Behind the keyboard of a placement machine stands an upright that carries the touch screen. Datum: middle of its front face, level with the keyboard shelf's underside.

- Screen: 2.6 kg, 258 mm high, with four M4 threads on a 75 mm square (VESA). Its back leans 35° from upright, and the square's centre is 71 mm behind and 144 mm above the datum.
- Support arm: steel tube, 40 mm high, welded to the back, with its middle 22.5 mm below the datum.
- Two shelf bearers: 20 mm square steel tubes, welded to the front at 38 mm to either side, with their tops at the datum.
- A finger presses the screen's top edge with up to 50 N.
- 200 a year.

One strip of sheet with a single bend gives both faces: an upright one for the welds and a leaning one for the screen. S235 welds to the tubes, and laser and brake need no tooling.

The two faces meet 42 mm above the datum. From there the leaning part runs 185 mm, which leaves 23.5 mm beyond the centres of the upper screen holes. The lower end reaches 52 mm down, 9.5 mm past the arm, for a fillet weld.

The strip is 110 mm wide, to hold the 75 mm hole square and both bearers. At 4 mm thick, it sees about 56 MPa just above the arm when the screen's top is pressed with 50 N. The top edge then gives about 3 mm, and well under 1 mm for a normal touch of 10 N, which I accept.

The model, in CadQuery:

```python
"""Stand post."""

import math
import cadquery as cq

CLEAR = {2: 2.4, 3: 3.4, 4: 4.5, 5: 5.5, 6: 6.6, 8: 9.0}
STAND_W = 110
STAND_T = 4
STAND_DROP = 52
STAND_KNEE = 42
STAND_L = 185
STAND_LEAN = 35
SCREEN_RISE = 124
VESA = 75

lean = math.radians(STAND_LEAN)
top = (STAND_L * math.sin(lean), STAND_KNEE + STAND_L * math.cos(lean))
knee = (0, STAND_KNEE)
inner_knee = (STAND_T, STAND_KNEE - STAND_T * math.tan(lean / 2))

post = (
    cq.Workplane("YZ")
    .polyline([
        top,
        knee,
        (0, -STAND_DROP),
        (STAND_T, -STAND_DROP),
        inner_knee,
        (top[0] + STAND_T * math.cos(lean), top[1] - STAND_T * math.sin(lean)),
    ])
    .close()
    .extrude(STAND_W / 2, both=True)
)
post = post.edges("|X").edges(cq.selectors.NearestToPointSelector((0, *knee))).fillet(2 * STAND_T)
post = post.edges("|X").edges(cq.selectors.NearestToPointSelector((0, *inner_knee))).fillet(STAND_T)

front = cq.Plane(origin=(0, 0, STAND_KNEE), xDir=(1, 0, 0), normal=(0, -math.cos(lean), math.sin(lean)))
post = (
    post.copyWorkplane(cq.Workplane(front))
    .center(0, SCREEN_RISE)
    .rarray(VESA, VESA, 2, 2)
    .hole(CLEAR[4])  # VESA 75
)

result = post
```
